Please design the outer wall of a battery cradle. It stands beside a row of eight cells and ties the two end plates together against the cells' swelling. One design serves left and right; 2,000 a year.

Datums: cell-side face, case floor, front face of the rear plate.
- The rear plate meets its rear end and reaches 201 mm above the floor.
- At the front it holds a nut bar of 24 × 195 × 8 mm, its outer face at 596.1 mm, its middle 15 mm from the cell-side face and 100.5 mm above the floor.
- A 0.5 mm liner is glued to the cell-side face.
- Two nuts stand up from the floor, 8.7 mm across and 2 mm high, 15 mm from the cell-side face, at 20 and 342.5 mm.

Outward there are 42 mm of room. Aged cells push with 20,000 N a row, of which this wall takes 0.355, or 7,100 N, in line with the nut bar. Two people must lift the empty case, at most 40 kg.

A folded channel suits this wall: its back gives the cells a flat face, one flange lies on the floor for welding, and the nut bar fits between the flanges. It is 3 mm S235, laser cut and bent, 201 mm high and 30 mm deep.

Four windows of 130 × 112 mm take out 1.3 kg. The weakest section crosses a window and the 12 mm nut holes, with 291 mm² left. The pull lies 8.5 mm off its centroid, so the flange edge sees 7,100 / 291 + 7,100 × 8.5 × 23.5 / 25,100 = 81 MPa. That leaves a wide margin to 235 MPa for the moments the end plates add.

The holes clear the floor nuts by 1.6 mm all round. They go through both flanges, so the same part can be turned over for the other side. They lie close to a bend and are drilled after folding.

The channel ends 4 mm short of the nut bar's outer face, which leaves a step for the weld.

The part in build123d (millimetres):

```python
"""Side frame.

x = 0 is the cell-side face. y = 0 is mid-height, 100.5 mm above the case floor.
z = 0 is 298.05 mm in front of the rear plate's front face, and +z runs to the nut bar.
"""

from itertools import pairwise
from build123d import *

X, Y, Z = Vector(1, 0, 0), Vector(0, 1, 0), Vector(0, 0, 1)
SIDES = (-1, 1)
DEPTH = 250
HEIGHT = 705
SHEET = 2
UNDER_Y = -DEPTH / 2
FOOT_X, FOOT_IN = 207, 30
CELL_T = 71.7
ROW = 8
SEPARATOR = (175, 204, 0.5)
CELL_PAD, PAD_SQUEEZE = (170, 200, 3), 1  # microcellular polyurethane, 100 kPa when squeezed by a quarter
CELL_GAP = SEPARATOR[2] + CELL_PAD[2] - PAD_SQUEEZE
CELL_PITCH = CELL_T + CELL_GAP
STACK = ROW * CELL_PITCH + CELL_GAP  # the pads press a new row with 4.3 kN; 3 kN if every cell is 0.5 thin, 7 kN if 0.5 thick
WALL_LINER_T = 0.5
CHANNEL = 176  # takes the longest cell, 174.7, between welded and coated walls
FRAME_H, FRAME_W, FRAME_T = 201, 30, 3
FRAME_WINDOW, FRAME_WINDOW_PITCH = (130, 112, 20), 128
PLATE_T = 8
WELD_STEP = 4
FOOT_NUT_HOLE = 12
ROW_X = FRAME_W / 2 + WALL_LINER_T + CHANNEL / 2
FRAME_X = 2 * ROW_X - FRAME_W / 2
STACK_REAR = SHEET + PLATE_T
STACK_MID = STACK_REAR + STACK / 2


def seat(point, way=Z, across=None):
    """A place whose z points along way. If way is +Y, its y runs along +Z."""
    return Location(Plane(point, x_dir=across or (Y if way.X else -X if way.Y > 0 else X), z_dir=way))


def band(points, wide, radius=None):
    """A band of even width along a centre line: the section of folded sheet. The inner radius is its width unless given."""
    line, radius = [Vector(p) for p in points], radius or wide
    ways = [(b - a).normalized() for a, b in pairwise(line)]
    normals = [Z.cross(way) for way in ways]
    mitres = [(a + b) / (1 + a.dot(b)) for a, b in pairwise([normals[0], *normals, normals[-1]])]
    right, left = ([p + m * (side * wide / 2) for p, m in zip(line, mitres)] for side in SIDES)
    with BuildSketch() as section:
        Polygon(*right, *reversed(left), align=None)
        for k, (a, b) in enumerate(pairwise(ways), 1):
            inner, outer = (left[k], right[k]) if a.cross(b).Z > 0 else (right[k], left[k])
            fillet(section.vertices().sort_by_distance(inner)[0], radius)
            fillet(section.vertices().sort_by_distance(outer)[0], radius + wide)
    return section.sketch


def channel(wide, leg, thick, radius=None):
    """A folded U by its outer sizes: its back on the x axis, its legs toward +y."""
    half = (wide - thick) / 2
    return band([(-half, leg), (-half, thick / 2), (half, thick / 2), (half, leg)], thick, radius)


FEET = [seat((s * FOOT_X, UNDER_Y, z), -Y) for s in SIDES for z in (FOOT_IN, HEIGHT / 2, HEIGHT - FOOT_IN)]
FOOT_NUT_HOLES = [(FOOT_X - FRAME_X, place.position.Z - STACK_MID) for place in FEET[:2]]  # on a side frame


def frame_windows():
    with BuildSketch(Plane.YZ) as windows:
        with GridLocations(0, FRAME_WINDOW_PITCH, 1, ROW // 2):
            RectangleRounded(*FRAME_WINDOW)
    return windows.sketch


def frame(deep):
    """A channel that ties the end plates: its web on x = 0, its flanges toward +x. It ends short of the nut bar's face, for the weld."""
    with BuildPart() as wall:
        extrude(Pos(0, 0, -STACK / 2) * Rot(0, 0, -90) * channel(FRAME_H, deep, FRAME_T), amount=STACK - WELD_STEP, dir=Z)
        extrude(frame_windows(), amount=FRAME_T, mode=Mode.SUBTRACT)
    return wall.part


with BuildPart() as wall:
    add(frame(FRAME_W))
    with Locations(*[seat((x, 0, z), Y) for x, z in FOOT_NUT_HOLES]):
        Hole(FOOT_NUT_HOLE / 2)  # clear the feet's nuts; in both flanges, so that the frame fits either side

result = wall.part
```
